Between the tank and each battery of a spraying drone, a cross member ties the two side beams together.

- Datum: the member's centre, midway between the beams.
- The beams' inner faces stand 300 mm apart and are 70 mm high.
- At each end two M5 × 14 screws come through a 4 mm beam wall, 22 mm above and below the datum, on the member's mid-plane.
- Along the aircraft, the tank's wall is 7.5 mm from the mid-plane on one side. The battery's guides are 5.2 mm away on the other.
- Two arms twist each beam with 326 N m apiece at full thrust. Four cross members share this, so each end sees about 163 N m of bending in the upright plane.
- It gets wet with spray liquid, and weight counts.
- 800 a year.

With 5.2 mm free on the tighter side, a flat plate 10 mm thick just fits, and it is thick enough to take M5 threads in its edges. It is 300 × 60 mm, laser-cut from 6061-T6. The ends are then tapped in a jig, 12 mm deep for the 10 mm of screw that arrives.

Both beams twist the same way outward, so the bending is equal from end to end and there is almost no shear. The middle of the plate therefore does little. Three windows of 82 × 44 mm, with 10 mm corner radii, take it out and leave a strip 8 mm high above and below. The strips' centres are 52 mm apart, so each carries 163 / 0.052 = 3.1 kN, or 39 MPa.

The lower screw pulls against the plate's top edge, also over 52 mm, so it sees the same 3.1 kN. That is about 220 MPa in an M5 screw.

CAD program (OpenSCAD, mm):

```openscad
// Partition, drawn lying flat: X runs from beam to beam, Y is up in the aircraft, and the datum lies at z = 5, halfway through the plate.

$fn = 96;
eps = 0.01;

BEAM_W = 30;
BEAM_Y = 180;
BEAM_INNER_Y = BEAM_Y - BEAM_W;
PARTITION_T = 10;
PARTITION_H = 60;
PARTITION_SCREW_Z = 22;
PITCH = 0.8;  // M5

// A blind thread is drilled three pitches deeper.
module tapped_blind(d, depth, pitch) {
    translate([0, 0, -eps]) cylinder(d = d, h = depth + eps);
    translate([0, 0, -eps]) cylinder(d = d - pitch, h = depth + 3 * pitch + eps);
}

module rounded_rectangle(x, y, r) {
    offset(r = r) square([x - 2 * r, y - 2 * r], center = true);
}

module partition_holes() {
    for (end = [-1, 1], y = [-PARTITION_SCREW_Z, PARTITION_SCREW_Z])
        translate([end * BEAM_INNER_Y, y, PARTITION_T / 2])
            rotate([0, -90 * end, 0])
                tapped_blind(5, 12, PITCH);
}

difference() {
    linear_extrude(height = PARTITION_T)
        difference() {
            square([2 * BEAM_INNER_Y, PARTITION_H], center = true);
            for (x = [-92, 0, 92])
                translate([x, 0]) rounded_rectangle(82, PARTITION_H - 16, 10);
        }
    partition_holes();
}
```
